Front rim of an incubator's stainless chamber, joining it to the painted steel case. Positions are from the middle of the mouth.
- Chamber: 550 mm square inside, 35 mm corner radius, 0.91 mm walls that end on the rim's back.
- Case front: a 574 mm square opening. Its top and bottom strips meet the side strips at 287 mm from the middle.
- Sixteen 3.9 mm tapping screws come through the case, at (±293.5, ±293.5), (±100, ±293.5), (±293.5, ±100) and (±293.5, ±280), each through a spacer 8 mm across and 1.5 mm thick.
- A rubber door gasket sits on the front face, from 551 to 573 mm square, and must seal all round.
- Carries half of the fully loaded chamber: 700 N downward.
- Up to 120 °C, wiped with ethanol. 600 a year.

The gasket decides the form. A frame welded from four strips would put four seams across the sealing band, so I cut the rim in one piece from 1.21 mm sheet. It is 304 stainless, like the walls it is welded to, and is passivated with them.

The mouth is 550 mm square with 35 mm corners, flush with the chamber's inside, so there is no step to hold spills. Outside it is 604 mm square, which leaves 8.5 mm from the screws' centres to the edge.

The sixteen holes are 3.0 mm, so the tapping screws cut their own threads and nothing has to be held behind. Shared out, 700 N is 44 N a screw. The pairs near the corners are only 13.5 mm apart because one holds the end of a side strip and the other the strip above or below it.

The model, in CadQuery:

```python
"""Chamber flange."""

from itertools import product as grid
import cadquery as cq

SHEET = 1.21
PILOT = 3.0
FRONT_ROW = 293.5
FRONT_SCREWS = [*grid((-FRONT_ROW, -100, 100, FRONT_ROW), (-FRONT_ROW, FRONT_ROW)), *grid((-FRONT_ROW, FRONT_ROW), (-280, -100, 100, 280))]
CHAMBER, CHAMBER_R, FLANGE = 550, 35, 604

opening = cq.Workplane("XY").rect(CHAMBER, CHAMBER).extrude(-SHEET).edges("|Z").fillet(CHAMBER_R)

flange = (
    cq.Workplane("XY")
    .rect(FLANGE, FLANGE)
    .extrude(-SHEET)
    .edges("|Z")
    .fillet(3)
    .cut(opening)
    .pushPoints(FRONT_SCREWS)
    .hole(PILOT)
)

result = flange
```
